Lid of a small greased gearbox on a robot's elbow, and the seat of its motor. Datum: motor axis; x, y in the lid's plane, mm.
- Motor: 60 square, 50 pilot 5 long, four M5 × 16 screws through its 7 mm flange, on a 70 circle at 45°. Peak 5.7 N m. Its 27.2 mm pinion is already on and starts 10 below the flange.
- It drives a wheel centred at (23.1, 30.7), whose top is 10 below the flange; the distance between the two axes sets the mesh.
- Housing below: x −30 to 56, y −31 to 62.
- Long M5 screws through lid and housing: (41.1, −19.3), (48.1, 53.7), (−22.9, 53.7).
- 5 mm dowels: (46.1, −2.3), (−10.9, 54.7).
- Two M6 posts for a cap, with 8 mm studs: (38.1, 12.7), (2.1, 46.7).
- Keep it light: it rides on the arm.

The gear mesh governs this plate, because the pilot bore must sit true to the dowels. I mill it from 6061-T6 plate, with bore and dowel holes cut in one set-up.

It is 9 mm thick, which leaves 1 mm between its underside and the wheel. The pilot seat is 50 mm and 6 deep, and below it a 30 mm hole lets the motor come out with its pinion on. One dowel hole is reamed round. The other is a slot pointing at it, 1 mm longer each way, so the dowels' distance may scatter without spoiling the motor's place.

The outline matches the housing, so the plate closes the whole gear room. Motor screws and cap posts have threads right through the 9 mm. The screws end flush with the underside and the studs 1 mm short of it, so they stay off the wheel; longer ones could hit it. The three long screws pass through 5.5 mm holes and clamp lid and housing together.

CAD program (build123d, mm):

```python
"""J4 motor plate. The motor's axis is at (149.9, -2.7) here; z = 0 is the face on the housing, and the motor stands on z = 9."""

import math
from collections import namedtuple
from build123d import *

LEAD_IN = 0.5
MILLED_PLAY = 0.02  # on this plate, what the dowel's slot is wider than the dowel
DOWEL_FLOAT = 1  # each way, of a dowel in its slot
PITCH = {3: 0.5, 4: 0.7, 5: 0.8, 6: 1, 8: 1.25, 10: 1.5, 12: 1.75}
TAP_DRILL = {3: 2.5, 4: 3.3, 5: 4.2, 6: 5, 8: 6.8, 10: 8.5, 12: 10.2}
CLEAR = {3: 3.4, 4: 4.5, 5: 5.5, 6: 6.6, 8: 9, 10: 11, 12: 13.5, 16: 18}
CENTRE = ((0, 0),)


def top(z, x=0, y=0):
    """Looks up; sketched in (x, y)."""
    return Plane((x, y, z), (1, 0, 0), (0, 0, 1))


def polar(radius, angle, about=(0, 0)):
    return about[0] + radius * math.cos(math.radians(angle)), about[1] + radius * math.sin(math.radians(angle))


def circle_of(diameter, count, start=0, about=(0, 0)):
    return [polar(diameter / 2, start + 360 * k / count, about) for k in range(count)]


def spans(circles):
    """The straight runs of a belt laid anticlockwise round circles (x, y, r); r < 0 is a hollow."""
    runs = []
    for (x0, y0, r0), (x1, y1, r1) in zip(circles, [*circles[1:], circles[0]]):
        out = math.degrees(math.atan2(y1 - y0, x1 - x0) - math.acos((r0 - r1) / math.hypot(x1 - x0, y1 - y0)))
        runs.append((polar(r0, out, (x0, y0)), polar(r1, out, (x1, y1))))
    return runs


def belt(circles, inset=0):
    """The face inside that belt."""
    runs, edges = spans([(x, y, r - inset) for x, y, r in circles]), []
    for (a, b), (c, _) in zip(runs, [*runs[1:], runs[0]]):
        edges += [Edge.make_line(a, b), Edge.make_tangent_arc(b, Vector(b) - Vector(a), c)]
    return Face(Wire(edges))


def rounded(corners):
    """The belt circles of an anticlockwise polygon with corners (x, y, radius)."""
    circles = []
    for k, (x, y, r) in enumerate(corners):
        a, b = ((Vector(*corners[i % len(corners)][:2]) - Vector(x, y)).normalized() for i in (k - 1, k + 1))
        centre = Vector(x, y) + (a + b) * (r / abs(b.cross(a).Z))
        circles.append((centre.X, centre.Y, math.copysign(r, b.cross(a).Z)))
    return circles


def turned(plane, profile):
    """A body of revolution about the plane's normal, from (diameter, height) corners."""
    section = Face(Wire.make_polygon([plane.from_local_coords((0, d / 2, h)) for d, h in profile]))
    return Solid.revolve(section, 360, Axis(plane.origin, plane.z_dir))


Cut = namedtuple("Cut", "kind size start end at blend", defaults=(0,))


def recess(d, depth, at=CENTRE, start=0):
    return Cut("recess", d, start, start - depth, at)


def seat(d, depth, at=CENTRE, start=0):
    """A locating bore with a lead-in."""
    return Cut("seat", d + MILLED_PLAY * (d > 100), start, start - depth, at)


def drilled(d, depth, at=CENTRE, start=0):
    return Cut("drill", d, start, start - depth, at)


def reamed(d, depth, at=CENTRE, start=0):
    return Cut("ream", d, start, start - depth, at)


def dowel_seats(d, depth, hole, slot):
    """Of a piece on two dowels: a reamed hole locates it, and a slot that points at the hole clocks it, so the dowels' distance may scatter."""
    heading = math.degrees(math.atan2(slot[1] - hole[1], slot[0] - hole[0]))
    ends = [(*polar(side * DOWEL_FLOAT, heading, slot), (d + MILLED_PLAY) / 2) for side in (-1, 1)]
    return [reamed(d, depth, [hole]), Cut("slot", ends, 0, -depth, CENTRE)]


def tapped(m, depth, at=CENTRE, start=0):
    return Cut("tap", m, start, start - depth, at)


def thread_end(cut):
    return cut.start - 1.5 * cut.size if cut.kind == "port" else cut.end


def pilot(cut):
    """Diameter and bottom of the hole that is drilled for a cut."""
    if cut.kind in ("tap", "port"):
        return TAP_DRILL[cut.size], cut.end - 3 * PITCH[cut.size] * (cut.kind == "tap")
    return (cut.size - 0.2, cut.end - 1.5) if cut.kind == "ream" else (cut.size, cut.end)


def cutter(cut):
    """What one cut takes away."""
    if cut.kind in ("face", "pocket", "slot"):
        room = Solid.extrude(top(cut.end) * belt(cut.size), (0, 0, cut.start - cut.end))
        return room.fillet(cut.blend, room.edges().group_by(Axis.Z)[0]) if cut.blend else room
    if cut.kind == "trench":
        return turned(Plane.XY, [*((d, cut.start) for d in cut.size), *((d, cut.end) for d in cut.size[::-1])])
    profile = [(0, cut.start), (cut.size, cut.start), (cut.size, thread_end(cut)), (0, cut.end)]
    if cut.kind == "seat":
        profile[1:2] = [(cut.size + 2 * LEAD_IN, cut.start), (cut.size, cut.start - LEAD_IN)]
    if cut.kind in ("drill", "tap", "port", "ream"):
        d, bottom = pilot(cut)
        profile[3:] = [(d, thread_end(cut)), (d, bottom)] * (cut.kind != "drill") + [(0, bottom - d / 2 * math.tan(math.radians(20)))]
    return turned(Plane.XY, profile)


def machine(sides):
    """Takes a table of cuts out of the part that is being built."""
    for plane, cuts in sides.values():
        add([cutter(cut).move(plane.location * Pos(x, y)) for cut in cuts for x, y in cut.at], mode=Mode.SUBTRACT)


Motor = namedtuple("Motor", "side pilot circle screw flange stator brake length shaft reach socket")
SMALL_MOTOR = Motor(60, 50, 70, 5, 7, 80, 108, 123, 14, 30, (11, 24))
PILOT_DEPTH = 5


def motor_holes(motor, about=(0, 0), turn=0):
    return circle_of(motor.circle, 4, 45 + turn, about)


Gear = namedtuple("Gear", "module teeth width bore")
SPUR_WIDTH, WHEEL_BORE = 10, 13
PINION = Gear(0.8, 32, SPUR_WIDTH, SMALL_MOTOR.shaft)
J4_WHEEL, J5_WHEEL, J6_WHEEL = (Gear(PINION.module, teeth, SPUR_WIDTH, WHEEL_BORE) for teeth in (64, 56, 44))


def centres(a, b):
    return a.module * (a.teeth + b.teeth) / 2


def gear_room(g):
    return math.ceil(g.module * (g.teeth + 2) + 2)


HYPOID_OFFSET = 28
J4_PINION_AT = (173, HYPOID_OFFSET)
J4_MOTOR_ANGLE = 233
J4_MOTOR_AT = polar(centres(PINION, J4_WHEEL), J4_MOTOR_ANGLE, J4_PINION_AT)
J4_BOX = rounded([(119.5, -34, 6), (202, -34, 12), (206, 59, 9), (119.5, 59, 8)])
J4_PLATE = 9
J4_BOX_HOLES, J4_DOWELS, CAP_POSTS = [(191, -22), (198, 51), (127, 51)], [(196, -5), (139, 52)], [(188, 10), (152, 44)]
J4_PLATE_CUTS = {
    "top": (top(J4_PLATE), [
        seat(SMALL_MOTOR.pilot, PILOT_DEPTH + 1, [J4_MOTOR_AT]),
        recess(gear_room(PINION), J4_PLATE - PILOT_DEPTH, [J4_MOTOR_AT], -PILOT_DEPTH - 1),
        drilled(CLEAR[5], J4_PLATE + 1, J4_BOX_HOLES),
        *dowel_seats(5, J4_PLATE + 1, *J4_DOWELS),
        tapped(5, J4_PLATE + 2, motor_holes(SMALL_MOTOR, J4_MOTOR_AT)),
        tapped(6, J4_PLATE + 2, CAP_POSTS)]),
}

with BuildPart() as piece:
    extrude(belt(J4_BOX), J4_PLATE)
    machine(J4_PLATE_CUTS)

result = piece.part
```
